A glass lifter rides on a truck's forks. Behind each fork's heel a removable pin has to keep it from sliding off forward.

Two lugs, each 8 mm thick, stand 160 mm apart, one at each side of the fork, with 12.5 mm holes in line. The pin goes in from the outside. Measured from the outer lug's outer face, the inner lug ends at 176 mm; up to 200 mm is free there. Outside there is 90 mm of room.

If the forks tip 10° down, lifter and pane together pull with 1.28 kN, and one pin may have to hold all of it. The crew fits it by hand with gloves on, without tools, and it must not shake out. Mud and rain. 80 a year.

Counted as a point load midway between the lugs, 1.28 kN on a 168 mm span bends the pin with 54 N m. A 12 mm rod then bears 316 MPa, which S355 can take; a fork spreads the load and lowers it. 12 mm also slips easily through the 12.5 mm holes.

The handle is the rod itself, bent into a ring of 25 mm radius, so there is nothing to weld or lose. A short neck bend first brings the ring into line with the shank. That bend starts at the outer lug's face and keeps the pin from going in further.

The straight part is 192 mm, so 16 mm shows beyond the inner lug. A 3 mm hole there, 13.5 mm from the tip, takes a spring clip that is pushed on by hand. The tip is chamfered to find the holes, and the pin is zinc-plated.

CAD program (build123d, mm):

```python
"""Fork pin. Goes through the heel lugs behind a fork's heel. Its tip is x = 0, and the outer lug's outer face is x = 192."""

import math
from build123d import *

LEAD_IN = 0.5
POCKET_W = 160
FORK_CENTRES = 640
INSIDE = (FORK_CENTRES - POCKET_W) / 2  # from the middle to a pocket
OUTSIDE = INSIDE + POCKET_W
LUG_T = 8
FORK_PIN = 12
FORK_PIN_TIP = 216
RING_R = 25
RING_NECK = 18
RING_TURN = 315
CLIP_WIRE = 2.5
CUT = Mode.SUBTRACT
RING_BEND = round(math.degrees(math.acos(RING_NECK / (RING_NECK + RING_R))))  # brings the ring into line with the shank
FORK_PIN_L = OUTSIDE + LUG_T - FORK_PIN_TIP
FORK_CLIP = INSIDE - LUG_T - FORK_PIN_TIP - CLIP_WIRE  # from the tip

with BuildPart() as pin:
    with BuildLine() as path:
        shank = Line((0, 0), (FORK_PIN_L, 0))
        neck = JernArc(shank @ 1, shank % 1, RING_NECK, RING_BEND)
        JernArc(neck @ 1, neck % 1, RING_R, -RING_TURN)
    with BuildSketch(Plane.YZ):
        Circle(FORK_PIN / 2)
    sweep(path=path.line)
    chamfer(pin.edges().group_by(Axis.X)[0], LEAD_IN)
    with Locations((FORK_CLIP, 0, 0)):
        Cylinder(CLIP_WIRE / 2 + 0.25, 2 * FORK_PIN, rotation=(90, 0, 0), mode=CUT)

result = pin.part
```
